Adjustable pole under one guitar string. It carries magnetic flux up from a steel bar and sets that string's loudness.

- Datum: the pickup's top face, depths measured down from it.
- 0 to 0.5 mm: cover with a 5.4 mm hole.
- 0.5 to 3.3 mm: plastic counterbore, 5.2 mm across; its floor is the lower stop.
- 3.3 to 6.3 mm: plastic land of 2.82 to 2.90 mm, which must grip the screw.
- 10.5 to 13.5 mm: steel bar with a 3.3 mm hole.
- 13.5 to 15.3 mm: brass collar tapped M3 x 0.5, which also grounds the screw.
- Nothing may reach below 22 mm.
- Delivered with the rim of its top level with the datum. From there it must rise 2 mm on full thread and sink about 1 mm.
- Turned from above with a small flat screwdriver, by sweaty hands.
- 600,000 a year.

Flux calls for soft low-carbon steel, and 600,000 a year calls for cold heading. C10C wire is headed, slotted, thread rolled and nickel plated against sweat.

The head is 5 mm across and 3 mm high, which leaves 0.2 mm round it in the cover. Its volume takes about 3.4 wire diameters of length, too much for one blow, so it is headed in two. The top is domed by 0.7 mm, so only the dome stands proud at delivery, and the head's underside is 1 mm above its stop. A slot 1 mm wide and 1.2 mm deep takes the screwdriver.

The shank is 16 mm long and ends 18.3 mm down. Less the 0.3 mm tip chamfer, that leaves 18.0 − 15.3 = 2.7 mm of rise before the collar loses any thread.

The M3 thread ends 0.8 mm short of the head, at a 2.7 mm neck, because rolling dies can't reach the shoulder. Along the land the crests bite into the plastic and hold the setting. For that they must be rolled to 2.92 to 2.99 mm: the usual 6g limits reach down to 2.87 mm, which a 2.90 mm land would not grip.

The part in CadQuery (millimetres):

```python
"""Pole screw. Z points up from the head's underside, which at delivery lies 2.3 mm below the pickup's top face."""

import math
import cadquery as cq

THREAD = 3
HEAD_D, DOME, HEAD_R, SLOT_W = 5, 0.7, 0.2, 1
HEAD_H, SLOT_DEPTH = 3, 1.2
SHANK_L, NECK_D, NECK_L, TIP = 16, 2.7, 0.8, 0.3

# Spherical dome, with its centre on the screw axis
DOME_R = ((HEAD_D / 2) ** 2 + DOME ** 2) / (2 * DOME)
dome_mid = (HEAD_D / 4, HEAD_H - DOME_R + math.sqrt(DOME_R ** 2 - (HEAD_D / 4) ** 2))

screw = (
    cq.Workplane("XZ")
    .moveTo(0, HEAD_H)
    .threePointArc(dome_mid, (HEAD_D / 2, HEAD_H - DOME))
    .lineTo(HEAD_D / 2, 0)
    .lineTo(NECK_D / 2, 0)
    .lineTo(NECK_D / 2, -NECK_L / 2)
    .lineTo(THREAD / 2, -NECK_L)
    .lineTo(THREAD / 2, TIP - SHANK_L)
    .lineTo(THREAD / 2 - TIP, -SHANK_L)
    .lineTo(0, -SHANK_L)
    .close()
    .revolve(360, (0, 0), (0, 1))
)

# Round both rims of the head
screw = (
    screw.edges("%CIRCLE")
    .filter(lambda e: abs(e.radius() - HEAD_D / 2) < 1e-6)
    .fillet(HEAD_R)
)

slot = (
    cq.Workplane("XY", origin=(0, 0, HEAD_H - SLOT_DEPTH))
    .box(2 * HEAD_D, SLOT_W, HEAD_H, centered=(True, True, False))
)

result = screw.cut(slot)
```
